On a panel saw, a steel finger drops behind a stack of boards and pushes it forward. An air cylinder only lifts the finger; two guides, one above the other, must take the thrust.

Distances are from the finger's pushing face.

- Finger: 100 mm wide, 15 mm thick, sliding vertically 110 mm.
- A lug 68 mm wide joins the finger's back to the cylinder and travels down through the lower guide.
- Housing: inner side walls 138 mm apart, inner front wall 42 mm ahead. The guides are welded in.
- The cylinder's front is 41 mm behind.
- A distance sensor with an M18 × 1 body screws into the lower guide, 21 mm ahead, and looks down. Its lead rises through the upper guide.
- Worst thrust on one guide: 3 kN backwards.
- Both guides should be one part; 240 a year.

The guide is a 12 mm plate of S235, laser-cut to 138 mm wide so that it locates itself between the housing's walls. It reaches from the front wall to 39 mm behind the pushing face, 2 mm short of the cylinder.

A window of 15.6 × 103 mm holds the finger with 0.6 mm of play in the direction of thrust and 3 mm across it, where little force acts. Behind the window a 74 mm opening lets the lug through. That leaves a ledge 14.5 mm wide on each side to take the thrust. The finger bears on 13 mm of each: 3,000 N on 2 × 13 × 12 mm is 9.6 MPa, low enough for plain steel on steel that slides only between pushes.

The sensor's hole is threaded M18 × 1, with 12 mm of engagement. In the upper guide the same hole passes the lead, so one part serves both places.

CAD program (FreeCAD, mm):

```python
"""Finger guide. The two guides take the stack's thrust.

x runs forward, and the finger's pushing face lies at x = -355; y = 0 is the finger's middle, and z = 0 the guide's underside.
"""

import FreeCAD as App
import Part
from FreeCAD import Vector

GUIDE_PLATE = 12
GUIDE_PLAY = 0.6
FENCE_X = (-960, -610)
CARRIER_X = (FENCE_X[1], -450)
FINGER_X = -355
FINGER = 15
FINGER_WIDTH = 100
PHOTOCELL_X = -334
PUSHER_FRONT_X = -310
PUSHER_HALF = 72
GUIDED_DEPTH = 54
YOKE_LUG = 68


def about(centre, size):
    return centre - size / 2, centre + size / 2


def block(xs, ys, zs):
    return Part.makeBox(xs[1] - xs[0], ys[1] - ys[0], zs[1] - zs[0], Vector(xs[0], ys[0], zs[0]))


zs, x = (0, GUIDE_PLATE), FINGER_X - FINGER / 2
plate = block((CARRIER_X[1] + GUIDED_DEPTH + 2, PUSHER_FRONT_X - 3), about(0, 2 * PUSHER_HALF - 6), zs)
corners = [e for e in plate.Edges if e.BoundBox.ZLength > GUIDE_PLATE / 2]
plate = plate.makeFillet(4, corners)
plate = plate.cut(block(about(x, FINGER + GUIDE_PLAY), about(0, FINGER_WIDTH + 3), zs))
plate = plate.cut(block((CARRIER_X[1], x), about(0, YOKE_LUG + 6), zs))
plate = plate.cut(Part.makeCylinder(18 / 2, GUIDE_PLATE, Vector(PHOTOCELL_X, 0, 0)))

result = plate.removeSplitter()
Part.show(result)
```
